Air valves on a hoisted gripper need a cover that fitters can take off from the front. It goes over a steel channel, 87 mm wide outside and 270 mm high, with a lid above and a floor below that are already there. From the middle of the channel's rear face, three M4 threads in each side stand 17 mm forward, at heights of −100, 0 and +100 mm. The valves' screw heads reach 82 mm forward. A 20 mm shut-off knob comes out on the centreline, 13 mm above the middle, and must be usable with the cover on. Shop air, dust and wiping; 20 pieces a year.

Lid and floor are there already, so the cover only has to close the front and two sides: one sheet folded to a U. In 304, 1.5 mm thick, it needs no paint and takes the wiping.

It is 90 mm wide outside, so its sides lie against the 87 mm channel, and 90 mm deep. The inside of the front is then at 88.5 mm, 6.5 mm clear of the screw heads, and the sides reach back to the channel's rear face.

Six 5 mm holes in the sides give the M4 screws half a millimetre all round for the scatter of two bends. With the screws in the sides, the cover pulls straight off forward. A 21 mm window lets the shut-off knob through with 0.5 mm of play, so the air can be cut without tools.

The part in FreeCAD (millimetres):

```python
"""Valve cover. The origin is the middle of its front's outer face; y points up, and z back to the channel's rear face at z = 90."""

import math

import FreeCAD as App
import Part
from FreeCAD import Vector

ABOVE = (0, 0, 1)
SIDES = (-1, 1)
SKIN = 1.5
MAST_TOP = 1310
BOX_W = 90
BOX_H = 270
BOX_D = 90
BOX_SCREW_Y = 17
BOX_SCREW_STEP = 100
BOX_Z = MAST_TOP - BOX_H / 2
SHUT_OFF_Z = 1188
SHUT_OFF_D = 20
COVER_HOLE = 5
WINDOW_PLAY = 1


def hole(at, along, d, depth):
    return Part.makeCylinder(d / 2, depth, Vector(*at), Vector(*along))


def channel_section(width, depth, t):
    """A sheet folded to a U, the inside radius one thickness; the web lies on z = 0."""
    w = width / 2
    x = w - 2 * t

    def line(x1, z1, x2, z2):
        return Part.LineSegment(Vector(x1, 0, z1), Vector(x2, 0, z2)).toShape()

    def bend(side, r):
        k = r * math.sqrt(0.5)
        return Part.Arc(
            Vector(side * (x + r), 0, 2 * t),
            Vector(side * (x + k), 0, 2 * t - k),
            Vector(side * x, 0, 2 * t - r),
        ).toShape()

    return Part.Face(Part.Wire([
        line(-w, depth, -w, 2 * t),
        bend(-1, 2 * t),
        line(-x, 0, x, 0),
        bend(1, 2 * t),
        line(w, 2 * t, w, depth),
        line(w, depth, w - t, depth),
        line(w - t, depth, w - t, 2 * t),
        bend(1, t),
        line(x, t, -x, t),
        bend(-1, t),
        line(t - w, 2 * t, t - w, depth),
        line(t - w, depth, -w, depth),
    ]))


def side_screws(width, step, depth):
    """Three screws in each flange of a box: the place, and the way in."""
    return [((side * width / 2, k * step, depth), (-side, 0, 0)) for side in SIDES for k in (-1, 0, 1)]


section = channel_section(BOX_W, BOX_D, SKIN)
cover = section.translated(Vector(0, -BOX_H / 2, 0)).extrude(Vector(0, BOX_H, 0))
for at, along in side_screws(BOX_W, BOX_SCREW_STEP, BOX_D - BOX_SCREW_Y):
    cover = cover.cut(hole(at, along, COVER_HOLE, SKIN))
cover = cover.cut(hole((0, SHUT_OFF_Z - BOX_Z, 0), ABOVE, SHUT_OFF_D + WINDOW_PLAY, SKIN))

result = cover
Part.show(result)
```
